Behind a bulkhead in a robot's elbow, a hollow belt-driven tube needs its rear bearing held. Distances run backward from the bulkhead's rear face, on the tube's axis.

- Bulkhead: 70 mm bore, broken into on the motor's side by a window 58 mm high, through which the belt in front is seen and reached; three M4 threads on an 83 mm circle, at 0° and ±60°, on the side away from the motor.
- Bearing 6805, 25 x 37 x 7, from 0 to 7 mm; its outer ring must float endways.
- A plastic cable sleeve, 20 mm outside and 16 mm inside, turns in the tube and ends at 10.5 mm. It needs guiding and an end stop.
- The motor's plate comes within 33 mm of the axis. Both belt strands must stay visible and within a finger's reach on that side.
- A cable bracket (two M4, 10 mm apart, 27 mm below the axis) and an earth screw go on the back.
- Belt pull 80 N plus pretension. Yearly need: 1,000.

What matters is that the bearing runs true to the bulkhead's bore. So I mill the spigot and the 37 mm bearing seat in one set-up, from 6061, and then turn the piece over for its back.

The plate is 13 mm thick, which fits the whole stack: bearing with 0.5 mm of float, a 20.4 mm guide for the sleeve, and a 1.5 mm lip with a 17 mm hole that stops the sleeve after 1 mm. It also gives the M4 threads 8.5 mm of depth.

A full 94 mm disc would hide the belt and hit the motor plate. I cut the motor side back to a blunt wedge that ends about 25 mm from the axis. About 5 mm of metal remains round the bearing, and the 2 mm spigot keeps more than half its circle, so it still centres.

The part in build123d (millimetres):

```python
"""Bearing holder. The tube's axis is y, which runs backward; the bulkhead's rear face lies at y = 20. z is up, and the motor lies toward -x."""

import math
from dataclasses import dataclass
from build123d import *

PLAY = 0.02  # comes off a spigot's diameter: H7 on h6
BEARING_FLOAT = 0.5
LEAD_IN = 0.5
PITCH = {3: 0.5, 4: 0.7, 5: 0.8, 6: 1, 8: 1.25, 10: 1.5, 12: 1, 16: 1.5, 25: 1.5}
CLEAR = {3: 3.4, 4: 4.5, 5: 5.5, 6: 6.6, 8: 9, 10: 11}
WAYS = {sign + axis: Vector(*(float(axis == a) for a in "XYZ")) * int(sign + "1") for sign in "+-" for axis in "XYZ"}


def level(axis, at):
    """The sketch plane square to an axis; its u and v are the other two axes in order."""
    return {"X": Plane.YZ.offset(at), "Y": Plane.XZ.offset(-at), "Z": Plane.XY.offset(at)}[axis]


def spot(axis, at, u=0, v=0):
    return level(axis, at).from_local_coords((u, v, 0))


def ring(circle, count, start=0, centre=(0, 0)):
    turns = [math.radians(start + 360 * k / count) for k in range(count)]
    return [(centre[0] + circle / 2 * math.cos(a), centre[1] + circle / 2 * math.sin(a)) for a in turns]


@dataclass
class Holes:
    """A pattern of holes in a face that looks toward `way` and lies at `at` on that axis."""
    way: str
    at: float
    points: list
    d: float
    depth: float
    kind: str = "plain"  # plain, tapped or reamed
    blind: bool = False
    seat: tuple = None  # counterbore: diameter, depth

    @property
    def core(self):
        if self.kind == "reamed":
            return round(self.d - (0.2 if self.d < 13 else 0.5), 1)
        return round(self.d - PITCH[self.d] + 0.01, 1) if self.kind == "tapped" else self.d

    @property
    def drilled(self):
        return self.depth + self.blind * {"tapped": 2 * PITCH.get(self.d, 0), "reamed": 1, "plain": 0}[self.kind]

    def places(self, lift=0):
        """Where a screw's head bears: `lift` above the face, or on the counterbore's floor."""
        out, sunk = WAYS[self.way], self.seat[1] if self.seat else 0
        return [Plane(spot(self.way[1], self.at, *p) + out * (lift - sunk), z_dir=out).location for p in self.points]

    def threads(self):
        mouths = [spot(self.way[1], self.at, *p) for p in self.points]
        return [{"male": False, "d": self.d, "pitch": PITCH[self.d], "from": m, "to": m - WAYS[self.way] * self.depth} for m in mouths]


ELBOW_BRACKET_BOLTS = [(-5, -27), (5, -27)]
TUNNEL_D = 70
BULKHEAD_FACE = 20
J4_BEARING = (25, 37, 7)
HOLDER_D, HOLDER_THICK, HOLDER_TIP, HOLDER_SPIGOT = 94, 13, -26, 2
HOLDER_SCREWS = ring(83, 6, -60)[:3]
SLEEVE_BORE = 16
SLEEVE_END = 30.5
SLEEVE_GUIDE = 20.4
SLEEVE_FLOAT = 1
HOLDER_HOLES = {
    "fixing screws": Holes("+Y", BULKHEAD_FACE + HOLDER_THICK, HOLDER_SCREWS, CLEAR[4], HOLDER_THICK),
    "earth screw": Holes("+Y", BULKHEAD_FACE + HOLDER_THICK, [(4, 27)], 4, 8.5, "tapped", True),
    "bracket screws": Holes("+Y", BULKHEAD_FACE + HOLDER_THICK, ELBOW_BRACKET_BOLTS, 4, 8.5, "tapped", True)}


def slab(outline, axis, start, end, mode=Mode.ADD):
    extrude(level(axis, start) * outline, end - start, dir=WAYS["+" + axis], mode=mode)


def turned(axis, profile, centre=(0, 0), mode=Mode.ADD):
    """Revolves a profile of (diameter, place along the axis); a third number rounds that corner."""
    origin, way, out = spot(axis, 0, *centre), WAYS["+" + axis], level(axis, 0).x_dir
    with BuildSketch(Plane(origin, x_dir=out, z_dir=out.cross(way))) as half:
        with BuildLine():
            Polyline([(d / 2, t) for d, t, *_ in profile], close=True)
        make_face()
        for d, t, radius in (corner for corner in profile if len(corner) == 3):
            fillet(half.vertices().sort_by_distance((d / 2, t, 0))[0], radius)
    revolve(half.sketch, Axis(origin, way), mode=mode)


def seat(axis, d, mouth, floor, centre=(0, 0), lead=(LEAD_IN, LEAD_IN)):
    """A bored seat with a lead-in at its mouth."""
    across, along = lead[0], math.copysign(lead[1], floor - mouth)
    turned(axis, [(0, mouth), (d + 2 * across, mouth), (d, mouth + along), (d, floor), (0, floor)], centre, Mode.SUBTRACT)


def drill(*patterns, frame=Location()):
    for h in patterns:
        top = [(h.seat[0], 0), (h.seat[0], -h.seat[1]), (h.d, -h.seat[1])] if h.seat else [(h.d, 0)]
        point = [(h.core, -h.depth)] * (h.core != h.d) + [(h.core, -h.drilled)] * (h.drilled != h.depth) + [(0, -h.drilled - 0.3 * h.core)]
        with BuildPart() as tool:
            turned("Z", [(0, 0), *top, (h.d, -h.depth), *(point if h.blind else [(0, -h.depth)])])
        add([frame * place * tool.part for place in h.places(h.seat[1] if h.seat else 0)], mode=Mode.SUBTRACT)


def outline(corners, radius=0):
    with BuildSketch() as shape:
        Polygon(corners if sum(a[0] * b[1] - a[1] * b[0] for a, b in zip(corners, corners[1:] + corners[:1])) > 0 else corners[::-1], align=None)
        if radius:
            fillet(shape.vertices(), radius)
    return shape.sketch


DRIVE_END = BULKHEAD_FACE + J4_BEARING[2]


def holder_outline(d):
    """Cut back toward the motor, so that both strands of the belt can be seen and pressed."""
    with BuildSketch() as shape:
        Circle(d / 2)
        add(outline([(HOLDER_TIP, 0), (0, -60), (80, -60), (80, 60), (0, 60)], 10), mode=Mode.INTERSECT)
    return shape.sketch


with BuildPart() as holder:
    slab(holder_outline(HOLDER_D), "Y", BULKHEAD_FACE, BULKHEAD_FACE + HOLDER_THICK)
    slab(holder_outline(TUNNEL_D - PLAY), "Y", BULKHEAD_FACE - HOLDER_SPIGOT, BULKHEAD_FACE)
    seat("Y", J4_BEARING[1], BULKHEAD_FACE - HOLDER_SPIGOT, DRIVE_END + BEARING_FLOAT)
    seat("Y", SLEEVE_GUIDE, DRIVE_END + BEARING_FLOAT, SLEEVE_END + SLEEVE_FLOAT)
    seat("Y", SLEEVE_BORE + 1, BULKHEAD_FACE + HOLDER_THICK, SLEEVE_END)
    drill(*HOLDER_HOLES.values())

result = holder.part
```
